Across the front of a wafer lift, two uprights need joining at the top by a piece that also carries the wafer sensor, its circuit board and a hood. Take the centre line and the uprights' front faces as datum. The uprights span 86 to 101.5 mm each side and are 51 deep, with M4 threads in their tops at ±93.75, 13.5 and 37.5 back; they can be relieved at the rear to suit. On top stand two hood posts at ±75.5, 25.5 back; four board pillars at 10.5 and 32 right, 13 and 38 back; and the sensor holder, with threads at 49.7 left, 13.1 back and 30.3 left, 7.9 back. All take M3 screws from below. A 3 mm sight hole is wanted through the rear, 69 left and 11 below the top face. A swinging bar comes within 51.8 of the front faces. The hood may pass 200 N down through its posts, and the sensor must keep its aim. Yearly need: 300.

Sensor and hood want a flat shelf that doesn't sag, and the swinging bar forbids anything beyond 51.8 mm back. Square-cornered 6061-T6 angle, 51 × 51 × 6 mm, gives both. A flat strip of that thickness has a second moment of only 51 × 6³/12 = 918 mm⁴; the hanging leg alone has 6 × 51³/12 = 66,000 mm⁴. The leg stands at the rear, within the uprights' depth, so the front stays open for screwdrivers.

The piece is sawn to 203 mm, flush with the uprights' outer faces, and its ends are milled. All the screw holes go straight down through the shelf, so they are drilled in one set-up: four of 4.5 mm for the uprights and eight of 3.4 mm for posts, pillars and sensor holder. A 3 mm sight hole goes through the hanging leg, 69 mm left of centre, and is drilled in a jig.

The model, in CadQuery:

```python
"""Top angle."""

import math

import cadquery as cq

SIDES = (-1, 1)
CLEAR = {2: 2.2, 2.5: 2.9, 3: 3.4, 4: 4.5, 5: 5.5, 6: 6.6, 8: 9}
BASE_HALF = 86
UPRIGHT_T = 15.5
UPRIGHT_D = 51
ANGLE_T = 6
FRAME_HALF = BASE_HALF + UPRIGHT_T
ANGLE_SCREW_Y = (13.5, 37.5)
ANGLE_SCREWS = [(s * (BASE_HALF + UPRIGHT_T / 2), y) for s in SIDES for y in ANGLE_SCREW_Y]
SIGHT_HOLE_X, SIGHT_HOLE_DROP, SIGHT_HOLE_D = -69, 11, 3
HOOD_POSTS = [(s * 75.5, UPRIGHT_D / 2) for s in SIDES]
MAP_HEAD_AT, MAP_HEAD_AIM, MAP_HEAD_PITCH = (-40, 10.5), -15, 20  # the holder is turned 15 degrees, to aim the sensor at the wafers' centre
MAP_HEAD_SCREWS = [
    (
        MAP_HEAD_AT[0] + s * MAP_HEAD_PITCH / 2 * math.cos(math.radians(MAP_HEAD_AIM)),
        MAP_HEAD_AT[1] + s * MAP_HEAD_PITCH / 2 * math.sin(math.radians(MAP_HEAD_AIM)),
    )
    for s in SIDES
]
STANDOFFS = [(x, y) for x in (10.5, 32) for y in (13, 38)]

angle = (
    cq.Workplane("YZ")
    .polyline([
        (0, 0),
        (UPRIGHT_D, 0),
        (UPRIGHT_D, -UPRIGHT_D),
        (UPRIGHT_D - ANGLE_T, -UPRIGHT_D),
        (UPRIGHT_D - ANGLE_T, -ANGLE_T),
        (0, -ANGLE_T),
    ])
    .close()
    .extrude(FRAME_HALF, both=True)
)
angle = (
    angle.copyWorkplane(cq.Workplane("XY"))
    .pushPoints(ANGLE_SCREWS)
    .hole(CLEAR[4], ANGLE_T)
)
angle = (
    angle.copyWorkplane(cq.Workplane("XY"))
    .pushPoints(HOOD_POSTS + STANDOFFS + MAP_HEAD_SCREWS)
    .hole(CLEAR[3], ANGLE_T)
)
angle = (
    angle.copyWorkplane(cq.Workplane("XZ", origin=(0, UPRIGHT_D, 0)))
    .pushPoints([(SIGHT_HOLE_X, -SIGHT_HOLE_DROP)])
    .circle(SIGHT_HOLE_D / 2)
    .cutBlind(ANGLE_T)
)

result = angle
```
